A blue status light should glow along each side of a robot's top edge and round its front corner. Design the window for it; one shape should serve left and right, 8,000 a year.

Datum: centreline, y forward. The body's outline here is 203.5 mm out at y 0 and leans in 1.5 degrees toward the front. It turns an 80 mm corner into a front of 700 mm radius, whose tip is at y 147. This holds at the pocket's top; the front slopes back as it rises, and at the pocket's floor its tip is at about y 150.5. The pocket follows this outline from y −72 to x 85. It is 6 mm high, with a lid 0.5 mm above. An LED strip stands inside, its face 5.5 mm from the outline.

The outer face must lie flush with the body.

The window is a flat curved strip of constant height, so it can be cut whole from 6 mm blue acrylic; the sheet's thickness fills the pocket. A laser follows the curve without a mould and leaves a clear edge, which is the face that shows.

The outer edge copies the body's outline at the pocket's top, and its face is upright. On the present body it is not flush round the front corner: the body slopes up to that outline, so the pocket's floor juts out below the window, by about 3.5 mm at the front end; a sloping window would follow the body, but would no longer serve both sides. So the body's designer is asked to draw the front in by these 3.5 mm at the pocket's floor, to the window's outline, with a face that leans back further below, and to make the body upright over the 6 mm above. The window is drawn for that body and lies flush only with it, so the body must be changed before the window is made. The inner edge runs 5 mm inside it and leaves 0.5 mm to the LED strip. Both ends stop 0.5 mm short of the pocket's ends, so that the strip drops in without force.

Top and bottom are alike. Turned over, the right-hand strip becomes the left-hand one.

CAD program (FreeCAD, mm):

```python
"""Side band."""

import math

import FreeCAD as App
import Part
from FreeCAD import Vector


def sin(degrees):
    return math.sin(math.radians(degrees))


def cos(degrees):
    return math.cos(math.radians(degrees))


def tan(degrees):
    return math.tan(math.radians(degrees))


def polar(r, degrees, centre):
    return centre + Vector(r * cos(degrees), r * sin(degrees), 0)


SEAM = 0.5
HALF, TIP, CROWN, CORNER = 203.5, 147, 700, 80
FRONT_TAPER = 1.5
BACK = -100  # behind the rear end of the band


def nose(z0, z1, inset=0):
    """The right half of the body's crowned front, from z0 to z1, set in by inset."""
    half, crown, corner = HALF - inset, CROWN - inset, CORNER - inset
    taper, centre_y = FRONT_TAPER, TIP - CROWN
    meet = taper + math.degrees(math.acos((half * cos(taper) - corner - centre_y * sin(taper)) / (crown - corner)))
    crown_centre = Vector(0, centre_y, z0)
    centre = polar(crown - corner, meet, crown_centre)

    start = Vector(half - BACK * tan(taper), BACK, z0)
    side_end = polar(corner, taper, centre)
    corner_end = polar(corner, meet, centre)
    tip = Vector(0, centre_y + crown, z0)
    back = Vector(0, BACK, z0)

    outline = Part.Wire([
        Part.LineSegment(start, side_end).toShape(),
        Part.Arc(side_end, polar(corner, (taper + meet) / 2, centre), corner_end).toShape(),
        Part.Arc(corner_end, polar(crown, (meet + 90) / 2, crown_centre), tip).toShape(),
        Part.LineSegment(tip, back).toShape(),
        Part.LineSegment(back, start).toShape(),
    ])
    return Part.Face(outline).extrude(Vector(0, 0, z1 - z0))


band = nose(-3, 3).cut(nose(-4, 4, 5))

u0, u1, v0, v1 = 85 + SEAM, 230 - SEAM, -72 + SEAM, 170 - SEAM
zone = Part.makeBox(u1 - u0, v1 - v0, 8, Vector(u0, v0, -4))

result = band.common(zone)
Part.show(result)
```
